A jack's overload valve needs a renewable seat for its ball. The valve must open at 92 MPa. A spring presses the 3 mm steel ball down with 163 N through a guide whose nose is 4.5 mm wide.

Take as datum the edge where a 5 mm feed drilling enters the valve's pocket, at the foot of a 118° cone. Oil comes up this drilling and must not leak round the seat. With the valve shut, the ball's centre has to be 7.9 mm above the datum and the tip of the guide's nose 9.0 mm above it. The ball lifts 1.2 mm and must find its place again.

The seat goes in, and comes out, through a port with 9 mm clear bore. The pocket's wall below that port can be cut to suit you. Hydraulic oil, -20 to 40 °C. 4,000 a year.

The spring and the opening pressure settle the orifice: 163/92 = 1.77 mm², a 1.5 mm hole. The ball bears on its edge, so the seat is turned from quenched and tempered 42CrMo4.

To be renewable it screws in. An M8 x 1 thread passes the 9 mm port, and 5 mm of it holds the oil's push of 92 x 19.6 = 1.8 kN. Below the thread, a 90° cone closes on the edge of the 5 mm drilling, so the joint needs no washer.

The ball sits in a recess 5 mm wide and 2 mm deep, whose floor is 6.6 mm above the datum. The wall keeps a lifted ball within about 1.2 mm of the hole's axis, and the rim stays 0.4 mm short of the guide's nose. The screwdriver slot across the rim is 1.5 mm deep, so it ends 0.5 mm above the ball's seating edge.

CAD program (FreeCAD, mm):

```python
"""Overload seat. Its rim is at z = 0, and the brief's datum at z = -8.6."""

import FreeCAD as App
import Part
from FreeCAD import Vector

SLOT_W = 1.5
ORIFICE_D, SEAT_D, SEAT_THREAD_L, SEAT_RIM, SEAT_NOSE_D = 1.5, 8, 5, 2, 6.4  # the overload ball's screwed seat, M8 x 1
SEAT_CONE_D, SEAT_CONE_Z = 5, 8.6  # where its cone seals on the drilling's edge, measured down from the rim
RELIEF_SEAT = [(SEAT_CONE_D - 1.5, -SEAT_CONE_Z - 0.75), (SEAT_NOSE_D, (SEAT_NOSE_D - SEAT_CONE_D) / 2 - SEAT_CONE_Z), (SEAT_NOSE_D, -SEAT_THREAD_L),
               (SEAT_D, 0.8 - SEAT_THREAD_L), (SEAT_D, 0)]


def spin(outline):
    """Revolves an outline of (diameter, z) about Z, solid to the axis."""
    points = [Vector(d / 2, 0, z) for d, z in outline]
    ends = [Vector(0, 0, p.z) for p in (points[-1], points[0]) if p.x]
    wire = Part.makePolygon(points + ends + points[:1])
    return Part.Face(wire).revolve(Vector(0, 0, 0), Vector(0, 0, 1), 360)


orifice = Part.makeCylinder(ORIFICE_D / 2, 2 * SEAT_CONE_Z, Vector(0, 0, -2 * SEAT_CONE_Z))
counterbore = Part.makeCylinder(SEAT_CONE_D / 2, SEAT_RIM, Vector(0, 0, -SEAT_RIM))
slot = Part.makeBox(SLOT_W, 2 * SEAT_D, SLOT_W, Vector(-SLOT_W / 2, -SEAT_D, -SLOT_W))

seat = spin(RELIEF_SEAT).cut(orifice).cut(counterbore).cut(slot).removeSplitter()

result = seat
Part.show(result)
```
